A leather loop that locks a pair of hand snips has to be closed and fixed to the right handle in one operation. This is the fastener, 200,000 a year.

Measured inward from the loop's outer face, it passes through two 1 mm layers of leather, 1.2 mm of soft grip skin and 1.5 mm of steel. The leather may be squeezed by 0.2 mm in all. Every hole is 3.2 mm.

The steel is the floor of a narrow channel, round inside with a radius of about 4 mm. The skin there is cut away over a 5 mm circle, so the inner end has to fit within that and rest on steel. Only a slim horn reaches in, so the setting force must be small.

The loop pulls with 9 N. The outer end rubs against pockets and palms, in the damp.

Upsetting a solid shank on a slim horn would take too much force, and could squash the skin and leather on the way. A semi-tubular rivet only has its rim rolled over.

It is cold-headed from soft C10C steel and zinc plated. The shank is 3 mm in diameter. It stays solid for 3.2 mm under the head, and a 2.2 mm bore beyond that leaves a 0.4 mm wall to roll.

From head to steel is 2 - 0.2 + 1.2 + 1.5 = 4.5 mm. The rolled rim is 4.4 mm across, so it lies inside the bare circle, and it follows the 4 mm curve of the floor.

The head is 6 mm wide to spread the squeeze on the leather. It is only 0.8 mm high with a rounded rim, so it doesn't catch in a pocket.

The model, in CadQuery:

```python
"""Strap rivet."""

import cadquery as cq

RIVET_D = 3
STRAP_RIVET_SIZE = (6, 0.8, 4.5)
RIVET_EDGE_R = 0.5
TUBE_BORE, TUBE_FLOOR, CLINCH_D, CLINCH_T, FLOOR_R = 2.2, 3.2, 4.4, 0.5, 4  # the strap's rivet is semi-tubular, rolled over on the steel's round floor


def rivet(head_d, head_h, length, shank_d):
    """The made head, which stands on z = 0, and the shank under it."""
    shank = cq.Workplane("XY").circle(shank_d / 2).extrude(-length)
    return (
        cq.Workplane("XY")
        .circle(head_d / 2)
        .extrude(head_h)
        .faces(">Z")
        .edges()
        .fillet(RIVET_EDGE_R)
        .union(shank)
    )


length = STRAP_RIVET_SIZE[2]
stem = rivet(*STRAP_RIVET_SIZE[:2], length + CLINCH_T, RIVET_D)
floor = cq.Workplane("XZ", origin=(0, 0, -length - FLOOR_R))
clinch = cq.Workplane("XY").circle(CLINCH_D / 2).extrude(-length - FLOOR_R)
bore = cq.Workplane("XY", origin=(0, 0, -TUBE_FLOOR)).circle(TUBE_BORE / 2).extrude(-length)

result = (
    floor.circle(FLOOR_R)
    .extrude(CLINCH_D, both=True)
    .intersect(clinch)  # the rolled rim
    .union(stem)
    .cut(floor.circle(FLOOR_R - CLINCH_T).extrude(CLINCH_D, both=True, combine=False))
    .cut(bore)
)
```
